- Fixed lower plate of a vibration-isolation deck, in a clean room. Datum: its centre.
- Below: a flat stand top, 1,020 x 880 mm, with M10 threads at x 0, ±240, ±480, y ±412, and at x ±480, y 0, ±206.
- Four isolators (±311, ±381), 2.1 kN each: spigot 19.8 x 2 mm, M8 thread in the foot. Their screws are undone from below, through 18 mm holes in the stand top; the isolators come out sideways.
- Four lock posts (±482.5, ±340): two M8 threads each, at y ±11 from the middle. Road load 1.9 kN sideways each.
- Magnet yokes, 107 high, M6 x 120 screws from above: (±408, ±365), screws offset ±(31.5, 30); (0, ±100), offset ±(30, -31.5).
- Upright coils (±280, ±160): M6, offset (0, ±70).
- Sensors above, unscrewed downward through 14 mm holes in the stand top, heads 10 mm: ±(136, -381), ±(145, 381), offset (0, ±20); ±(443, -67), offset (±20, 0).
- 50 mm cable ways: (0, 0), (140, 175).
- 25 a year.

The plate is clamped flat on the stand, so nothing may stand out below. The M8 screws of isolators and lock posts come from underneath, with their 8 mm heads sunk 10 mm deep. For the posts that leaves 10 mm of steel under each head.

Each isolator's spigot drops into a 20 mm seat, 2.5 mm deep. This places it and takes side load off its single screw.

Yokes and coils are screwed down from above into M6 threads cut through the plate. The yokes' 120 mm screws reach 13 mm into it, so 20 mm of thickness is enough. The sensors' screws leave downward through 14 mm holes, which pass their heads.

S235 plate is cheap and stiff. All seats and holes are cut on the portal mill, so their positions agree. The plate weighs 1,020 × 880 × 20 mm³ × 7.85 g/cm³ = 140 kg, hence four M12 threads for lifting eyes. Edges are chamfered 0.5 mm. Nickel plating adds only 0.01 mm to the clamped faces.

The part in build123d (millimetres):

```python
"""Base plate."""

from build123d import *

UP = (0, 0, 1)
DOWN = (0, 0, -1)
CUT = Mode.SUBTRACT


def both(*values):
    return [side * v for v in values for side in (-1, 1)]


def row(count, pitch, middle=0):
    return [middle + (k - (count - 1) / 2) * pitch for k in range(count)]


def grid(*axes):
    xs, ys, zs = (a if isinstance(a, (list, tuple)) else [a] for a in axes)
    return [(x, y, z) for x in xs for y in ys for z in zs]


def level(points, z):
    return [(p[0], p[1], z) for p in points]


def spread(places, points, z):
    """The points of one unit at each of its places, at height z."""
    return level([tuple((place * Pos(*p)).position) for place in places for p in points], z)


CLEAR = {3: 3.4, 4: 4.5, 5: 5.5, 6: 6.6, 8: 9, 10: 11, 12: 13.5, 16: 17.5}
COUNTERBORE = {3: 6, 4: 8, 5: 10, 6: 11, 8: 15, 10: 18}
EDGE_BREAK = 0.5  # chamfer on the open edges of the heavy pieces
SIDES = [Rot(0, 0, 0), Rot(0, 0, 180)]
LENGTH, WIDTH, PLATE_T, PLATE_CORNER = 1020, 880, 20, 5
LIFTING_EYES = grid(both(300), both(250), 0)  # M12
BASE_SCREWS = grid(row(5, 240), both(412), 0) + grid(both(480), row(3, 206), 0)
DUCT, DUCT_D, DECK_DUCT = (140, 175, 0), 50, (0, 0, 0)  # cable ways through the plates
ISOLATORS = grid(both(311), both(381), 0)
PILOT_D = 20
PILOT_SEAT = 2.5
ACCESS_D = {6: 14, 8: 18}  # holes through which screws of the deck come out downward
ACTUATOR_L = 150
ACTUATORS = [side * Pos(x, (ACTUATOR_L - WIDTH) / 2, 0) for side in SIDES for x in both(408)]
LONG_ACTUATORS = [side * Pos(0, 100, 0) * Rot(0, 0, 90) for side in SIDES]
ACTUATOR_SCREWS = [(-31.5, -30, 0), (31.5, 30, 0)]
LIFTERS = grid(both(280), both(160), 0)
LIFTER_SCREWS = grid(0, both(70), 0)
WIDE_SENSORS = [side * p for side in SIDES for p in (Pos(136, -381, 0), Pos(443, -67, 0) * Rot(0, 0, 90))]
NARROW_SENSORS = [side * Pos(-145, -381, 0) for side in SIDES]
SENSOR_SCREWS = grid(0, both(20), -110)  # up through the sensor
LOCK_W = 55
LOCKS = [side * Pos((LENGTH - LOCK_W) / 2, y, 0) for side in SIDES for y in both(340)]
LOCK_SCREWS = grid(0, both(11), 0)


def facing(point, way):
    return Plane(origin=point, z_dir=way).location


def bosses(points, way, d, length, mode=Mode.ADD):
    with Locations(*[facing(p, way) for p in points]):
        Cylinder(d / 2, length, align=(Align.CENTER, Align.CENTER, Align.MIN), mode=mode)


def holes(points, way, d, depth):
    bosses(points, way, d, depth, CUT)


def cleared(points, way, m, depth, sunk=0):
    """Clearance holes, counterbored by sunk."""
    holes(points, way, CLEAR[m], depth)
    if sunk:
        holes(points, way, COUNTERBORE[m], sunk)


def dressed_plate(sketch, t):
    """A plate whose rim and openings are chamfered on both faces."""
    lower, *_, upper = extrude(sketch, amount=t, dir=UP).edges().group_by(Axis.Z)
    chamfer(lower + upper, EDGE_BREAK)


def deck_outline(ducts):
    with BuildSketch() as s:
        Rectangle(LENGTH, WIDTH)
        chamfer(s.vertices(), PLATE_CORNER)
        with Locations(*ducts):
            Circle(DUCT_D / 2, mode=CUT)
    return s.sketch


def deck_plate(*ducts):
    dressed_plate(deck_outline(ducts), PLATE_T)
    holes(LIFTING_EYES, UP, 12, PLATE_T)


def sensor_screws(z):
    return spread(WIDE_SENSORS + NARROW_SENSORS, SENSOR_SCREWS, z)


def yoke_screws(z):
    return spread(ACTUATORS + LONG_ACTUATORS, ACTUATOR_SCREWS, z) + spread([Pos(*p) for p in LIFTERS], LIFTER_SCREWS, z)


with BuildPart() as p:
    deck_plate(DUCT, DECK_DUCT)
    cleared(BASE_SCREWS, UP, 10, PLATE_T)
    cleared(ISOLATORS + spread(LOCKS, LOCK_SCREWS, 0), UP, 8, PLATE_T, PLATE_T / 2)
    holes(yoke_screws(0), UP, 6, PLATE_T)
    holes(sensor_screws(0), UP, ACCESS_D[6], PLATE_T)
    holes(level(ISOLATORS, PLATE_T), DOWN, PILOT_D, PILOT_SEAT)

result = p.part
```
